Two of these join the side walls of a small robot arm's turret, one at the front and one at the rear. From the middle of each, with y to the left and z up, the walls' inner faces are at y = ±23.5; each wall is 3 mm thick, with 3.3 x 5.2 mm openings at z = ±6.5 and an M3 x 12 screw entering between them. The turret floor brings an 18 x 3 mm tab at z = -3.5, and an upright support a tab 3 mm wide and 6 mm high at y = 3.8, z = 4. Behind the shoulder, links swing to 38.5 mm from an axis that is 20.5 mm above the middle and 38 mm ahead of the rear one's front face. The joint passes 0.13 N m of tipping and must come apart again. Make 4,000 a year.

The joint must hold firmly and still come apart, so I use tabs for position and a screw with a captive nut for the pull. The plate is 3 mm acrylic, cut by laser in one pass, with the nut's pocket as part of the outline.

The body is 47 x 21 mm, and two 5 mm tabs at each end bring it to 53, flush with the walls' outer faces. Chamfers of 0.4 mm lead the tabs in. Between them a 3.2 mm slot runs 9.5 mm inward, half a millimetre deeper than the screw reaches. A 2.6 x 5.7 mm pocket crosses it 3 mm from the edge and keeps the nut from turning.

The height is limited by the swinging links. With the top 10.5 mm above the middle, the nearest corner is 39.3 mm from their axis, 0.8 mm clear. The floor and support slots sit one above the other with more than 2 mm of sheet between them.

CAD program (FreeCAD, mm):

```python
"""Cross plate, drawn flat about its middle: x here is the brief's y, to the left, and y here is its z, up. The rear face is on z = 0."""

import math

import FreeCAD as App
import Part
from FreeCAD import Vector

T = 3  # extruded acrylic sheet, within 0.15
RUN_HOLE = 3.2  # an M3 screw passes or turns in it
PLAY = 0.2  # along a tab in its slot, and on each face of a pivot, where the screw sets it
SHEET_PLAY = 0.3  # over the thickness of a tab
LEAD_IN = 0.4  # on the corners of a tab
RELIEF = 0.4  # radius in the corners of a tab slot
NUT_FLATS, NUT_H = 5.5, 2.4  # ISO 4032 M3
SLEEVE_L = 2
EAR_T = 2.5
HORN_TOP = 15
PILLAR_L = 25
DECK_Z = PILLAR_L - T
TURRET_W = 53
CROSS_Z = 39.5
CROSS_H = 21
CROSS_TAB, CROSS_TAB_PITCH, CROSS_BOLT = 5, 13, 12
FLOOR_Z = DECK_Z - EAR_T + HORN_TOP
FLOOR_TAB = 18
SUPPORT_TAB = 6
SUPPORT_TAB_Z = 43.5
INSIDE_W = TURRET_W - 2 * T
HORN_Y = TURRET_W / 2 + EAR_T - HORN_TOP
Y_FORE_L = HORN_Y - T  # right-hand face of the left forearm, and of the crank that drives it
Y_UPPER_L = Y_FORE_L - PLAY - SLEEVE_L - T  # right-hand face of the left upper arm; a spacer at the elbow keeps that arm clear of the crank and its rod's screws
SUPPORT_GAP = 0.5  # takes up the height of the shoulder's horn
Y_SUPPORT = Y_UPPER_L - SUPPORT_GAP - T


def centred_box(length, width):
    """A block of the sheet's thickness, centred on the z axis."""
    return Part.makeBox(length, width, T, Vector(-length / 2, -width / 2, 0))


def tabs(length, width):
    """A strip whose two ends are tabs, with lead-ins."""
    strip = centred_box(length, width)
    corners = [e for e in strip.Edges if e.BoundBox.ZLength > T / 2]
    return strip.makeChamfer(LEAD_IN, corners)


def tab_slot(length, width):
    """The slot for a tab of that section, with its corners relieved."""
    length, width = (size + (SHEET_PLAY if size == T else PLAY) for size in (length, width))
    x, y = (length - RELIEF) / 2, (width - RELIEF) / 2
    arcs = []
    for cx, cy, turn in ((x, y, 0), (-x, y, 90), (-x, -y, 180), (x, -y, 270)):
        # each relief circle crosses the slot's sides at -60 and 150 degrees from its corner's quadrant
        angles = [math.radians(turn + a) for a in (-60, 45, 150)]
        arcs.append([Vector(cx + RELIEF * math.cos(a), cy + RELIEF * math.sin(a), 0) for a in angles])
    edges = []
    for i, arc in enumerate(arcs):
        edges.append(Part.Arc(*arc).toShape())
        edges.append(Part.LineSegment(arc[2], arcs[(i + 1) % 4][0]).toShape())
    return Part.Face(Part.Wire(edges)).extrude(Vector(0, 0, T))


def nut_slot(screw):
    """A slot along x for a screw of that length, which first passes one sheet, crossed by the pocket of its nut."""
    slot = centred_box(2 * (screw - T + 0.5), RUN_HOLE)
    pocket = centred_box(NUT_H + PLAY, NUT_FLATS + PLAY)
    return slot.fuse(pocket.translated(Vector(T + (NUT_H + PLAY) / 2, 0, 0))).removeSplitter()


strip, nut, floor_slot, support_slot = tabs(TURRET_W, CROSS_TAB), nut_slot(CROSS_BOLT), tab_slot(FLOOR_TAB, T), tab_slot(T, SUPPORT_TAB)

plate = centred_box(INSIDE_W, CROSS_H).multiFuse([
    strip.translated(Vector(0, -CROSS_TAB_PITCH / 2, 0)),
    strip.translated(Vector(0, CROSS_TAB_PITCH / 2, 0)),
]).removeSplitter()

left_nut = nut.translated(Vector(-INSIDE_W / 2, 0, 0))
right_nut = left_nut.rotated(Vector(0, 0, 0), Vector(0, 0, 1), 180)
plate = plate.cut([
    left_nut,
    right_nut,
    floor_slot.translated(Vector(0, FLOOR_Z + T / 2 - CROSS_Z, 0)),
    support_slot.translated(Vector(Y_SUPPORT + T / 2, SUPPORT_TAB_Z - CROSS_Z, 0)),
])

result = plate.removeSplitter()
Part.show(result)
```
